- Holds the fixed axle of a reception robot's drive wheel up against its sprung carrier.
- Datum: the middle of the carrier's underside, which is 32 mm along the axle and 44 mm across it. It has four M5 threads, 16 mm apart along the axle and 30 mm across.
- The axle is 15 mm in diameter with two flats 12 mm apart, and lies in a groove in the carrier. Its lower flat, 9 mm wide, stands 0.3 mm below the underside.
- Worst push of the axle on this part: 2 kN downward, from motor torque and the whole robot on one wheel.
- The turning hub runs 2 mm beyond the carrier's outboard end.
- Used indoors, close to mopped floors.
- 400 a year.

The part only has to press on a flat and reach four screws, so it is a flat plate, laser-cut from 6 mm S235.

It bears on the axle's flat. The 0.3 mm gap to the carrier means that the screws squeeze the axle before they meet the carrier.

Taken as a beam on screws 30 mm apart, it carries 2,000 × 30 / 4 = 15 N m. The section is 31 × 6² / 6 = 186 mm³, which gives 81 MPa against a yield of 235. The screws' own tension bends it more. At the 5.5 N m usual for M5, each pulls about 5.5 kN. A pair pulls 10.5 mm outside the flat's edge, which gives 2 × 5,500 × 10.5 / 186 = 621 MPa, and the plate would stay bent. So their torque must be limited to 1.2 N m. Each then pulls about 1.2 kN, together 4.8 kN against the push of 2 kN. Even with that push added in full, the stress is (2,400 + 1,000) × 10.5 / 186 = 192 MPa. Screws this lightly tightened need thread lock.

The plate is 31 mm wide, half a millimetre inside each end of the carrier, so the hub has 2.5 mm of air. Four 5.5 mm holes clear the M5 screws. Tumbling takes off the laser's burrs, and zinc plating keeps rust off near wet floors.

The part in CadQuery (millimetres):

```python
"""Axle clamp. The origin is the middle of its lower face, 6.3 below the middle of the carrier's underside; x runs along the axle, z up."""

import cadquery as cq

AXLE_END = -64
FLAT_END = -32
CARRIER_W = FLAT_END - AXLE_END
LEG_L = 44
CLAMP_T = 6
CLAMP_PITCH = (16, 30)
CLEAR = {2.5: 2.9, 3: 3.4, 4: 4.5, 5: 5.5, 6: 6.6, 8: 9}  # ISO 273 medium


def make_axle_clamp():
    return (
        cq.Workplane("XY")
        .box(CARRIER_W - 1, LEG_L + 2, CLAMP_T, centered=(True, True, False))
        .edges("|Z")
        .fillet(4)
        .cut(
            cq.Workplane("XY")
            .rarray(*CLAMP_PITCH, 2, 2)
            .circle(CLEAR[5] / 2)
            .extrude(CLAMP_T)
        )
    )


result = make_axle_clamp()
```
